Two neighbouring buckets of a centrifuge rotor hang from each of these, one on either side of an arm. Sizes in mm, from the rotor's axis.
- The arm has a 34 bore, square to its radius at 167. The part must enter from one end and come out for inspection.
- The bore's aluminium must bear no stress at rest.
- Each bucket swings 90° about a line 158 from the axis, at 30° to the bore. Its half-round seat is 32 wide and runs from 51 to 65 from the bucket's middle, with a root of R4.
- Each seat pulls outward with 48 kN; an empty neighbour leaves 12.4 kN along the bore.
- A shoulder screw, 10×16 with M8 thread, comes through the arm 35° below the outward radius. The recess for its head ends 24.7 from the bore's axis, and the head must not touch it.
- Greased, washed, steamed at 121 °C.
- 2,400 a year.

The bearing pressure settles the material. About 9.5 mm of straight journal carries 48 kN: 48,000 / (9.5 × 31.9) = 158 MPa, with bending on top. Aged 17-4PH takes this and resists washing.

The body is turned to 33.97 mm, a sliding fit that leaves the bore unstressed. The journals are milled 30° off the body's axis, in line with the buckets' swing, then ground to 31.9 mm. They lie within the body's diameter, so the pin passes through the bore. Their roots are R10 to keep the stress peak down, and the noses are rounded to 1.5 mm to suit the seats' roots.

The screw's shoulder lands on a floor 9 mm from the axis. With 16 mm of shoulder its head stops at 25 mm, 0.3 mm clear of the recess. The 10 mm seat holds the pin both along and about its axis.

The model, in FreeCAD:

```python
"""Trunnion pin, drawn about its own middle, which lies 167 from the rotor's axis: y along the bore, +x outward, z up."""

import FreeCAD as App
import Part
from FreeCAD import Vector

PLACES = 6
PITCH = 360 / PLACES
HALF = PITCH / 2  # between a bucket and the arm beside it
PIVOT_R = 158
CHEEK = 66  # from a bucket's middle to the faces of the arms beside it
BOSS_Y = CHEEK - 1
SEAT_D = 32
PIN_D = 33.97
PIN_R = 167
PIN_L = 86
JOURNAL_D, JOURNAL_END, NOSE_ROUND, JOURNAL_ROOT = SEAT_D - 0.1, 54, 1.5, 10  # its end is measured from the bucket's middle
LOCK_D = 10
LOCK_M = 8
LOCK_PITCH = 1.25
LOCK_SLANT = 35  # below the pull, between the peaks of stress at the eye's crown and at its side
LOCK_FLOOR, LOCK_TAP, LOCK_DRILL = 9, -6, -8  # in the pin
LOCK = App.Rotation(Vector(0, 1, 0), 90 + LOCK_SLANT).multVec(Vector(0, 0, 1))


def journal_placement():
    """On the trunnion pin (axis y, +x outward): the end face of its +y journal, y along the bucket's pivot."""
    turn = App.Rotation(Vector(0, 0, 1), HALF)
    end = turn.multVec(Vector(PIVOT_R, -JOURNAL_END, 0)) - Vector(PIN_R, 0, 0)
    return App.Placement(end, turn)


length, beyond = BOSS_Y - JOURNAL_END, JOURNAL_D / 2 + 2 * JOURNAL_ROOT
pin = Part.makeCylinder(PIN_D / 2, PIN_L / 2, Vector(0, 0, 0), Vector(0, 1, 0))

# leaves the journal and its wide root
root = Part.makeCircle(JOURNAL_ROOT, Vector(JOURNAL_D / 2 + JOURNAL_ROOT, -length, 0), Vector(0, 0, 1), 180, 360)
outside = Part.makePolygon([
    Vector(beyond, -length, 0),
    Vector(beyond, PIN_D, 0),
    Vector(0, PIN_D, 0),
    Vector(0, 0, 0),
    Vector(JOURNAL_D / 2 - NOSE_ROUND, 0, 0),
])
nose = Part.makeCircle(NOSE_ROUND, Vector(JOURNAL_D / 2 - NOSE_ROUND, -NOSE_ROUND, 0), Vector(0, 0, 1), 0, 90)
side = Part.makeLine(Vector(JOURNAL_D / 2, -NOSE_ROUND, 0), Vector(JOURNAL_D / 2, -length, 0))
profile = Part.Face(Part.Wire([root] + outside.Edges + [nose, side]))
waste = profile.revolve(Vector(0, 0, 0), Vector(0, 1, 0), 360)
waste.Placement = journal_placement()

pin = pin.cut(waste)
pin = pin.fuse(pin.mirror(Vector(0, 0, 0), Vector(0, 1, 0))).removeSplitter()
for d, floor in ((LOCK_D, LOCK_FLOOR), (LOCK_M, LOCK_TAP), (LOCK_M - LOCK_PITCH, LOCK_DRILL)):
    pin = pin.cut(Part.makeCylinder(d / 2, PIN_D, LOCK * floor, LOCK))

result = pin.removeSplitter()
Part.show(result)
```
